Fingers must not get into the gears of the press's hand winch from its open side, yet the rope on the drum has to be inspected every month. Design a guard for that side.

Datum is the drum's axis, which runs front to rear, and the middle of the winch.
- **Frame:** two flat flanges beside an opening 100 mm wide, from 40 mm below the axis to 57 above. Each flange has an M4 thread, 65 mm from the middle and 8 mm above the axis. The faces that take the guard lie 43 mm from the axis.
- **Drum:** the rope lies between 17 mm in front of the middle and, with the bed at its highest, about 13 behind. Flanges of 76 mm diameter enclose it, the rear one 19 to 22 mm behind the middle.
- **Gears:** the wheel, 68 mm in diameter, turns 28 to 42 mm behind the middle. The worm above it lies 21 to 49 mm behind the middle, from 30 to 58 mm above the axis.
- **Bed:** at its highest, it passes 12 mm from the frame's flanges. Beyond 79 mm from the middle its guide strips come within 4 mm.

The guard carries no load. Oil and dust are normal. 600 a year.

With only 12 mm between frame and passing bed, the guard should be flat. I cut it by laser from 1.5 mm DC01 and powder coat it; it needs no fold.

- **Outline:** 144 x 97 mm. It is as high as the frame's flanges and closes the opening on both sides. At 72 mm from the middle it ends 7 mm short of the guide strips' path.
- **Slits:** three level ones, each 5 mm high and 28 mm long, from 16 mm in front of the middle to 12 behind. One is level with the axis, one 10 mm above it and one 10 mm below. Each slit crosses all the turns of rope, which pass it as the drum turns, and the middle one shows the rope where it leaves the drum.
- **Gears:** behind a slit of up to 6 mm, ISO 13857 asks for 10 mm to the danger; the wheel is 16 mm from the slits' ends, and the worm further. A single slot of the same width, from 32 mm above the axis down through the sheet's lower edge, would show more rope at once, but a finger in it could reach round the drum's rear flange to the teeth. The flange is round: it leaves 5 mm behind the sheet level with the axis, but 22 mm at the top of such a slot, and it ends above the slot's open bottom.
- **Fixing:** two 4.5 mm holes for M4 screws, so that the guard comes off for greasing.

The model, in build123d:

```python
"""Winch guard. The rope can be inspected through its slits, which are too low for a finger to reach the gears."""

from build123d import *

SHEET_T = 1.5
ROPE_Y = 8
ROPE_D = 4
WINCH_DOWN = 40
WINCH_UP = 57
GUARD_HALF = 72
GUARD_SCREW = (65, 8)


def outline(corners, plane=Plane.XY):
    """A closed outline through corners (x, y) or (x, y, radius)."""
    if sum(a[0] * b[1] - b[0] * a[1] for a, b in zip(corners, corners[1:] + corners[:1])) < 0:
        corners = corners[::-1]
    with BuildSketch(plane) as sketch:
        Polygon(*[c[:2] for c in corners], align=None)
        for x, y, radius in [c for c in corners if len(c) == 3]:
            fillet(sketch.vertices().sort_by_distance((x, y, 0))[0], radius)
    return sketch.sketch


def oblong(xs, ys, radius=0, plane=Plane.XY):
    corners = [(xs[0], ys[0]), (xs[1], ys[0]), (xs[1], ys[1]), (xs[0], ys[1])]
    return outline([(*c, radius) if radius else c for c in corners], plane)


def block(xs, ys, zs, radius=0, mode=Mode.ADD):
    extrude(oblong(xs, ys, radius, Plane.XY.offset(zs[0])), zs[1] - zs[0], mode=mode)


def holes(d, places):
    """Through holes along z."""
    with Locations(*places):
        Hole(d / 2)


def both(x, y):
    return [(-x, y), (x, y)]


with BuildPart() as part:
    block((-GUARD_HALF, GUARD_HALF), (-WINCH_DOWN, WINCH_UP), (0, SHEET_T), 2)
    for y in (-10, 0, 10):
        block((-16, ROPE_Y + ROPE_D), (y - 2.5, y + 2.5), (0, SHEET_T), 2, Mode.SUBTRACT)  # at most 6 high, ISO 13857
    holes(4.5, both(*GUARD_SCREW))

result = part.part
```
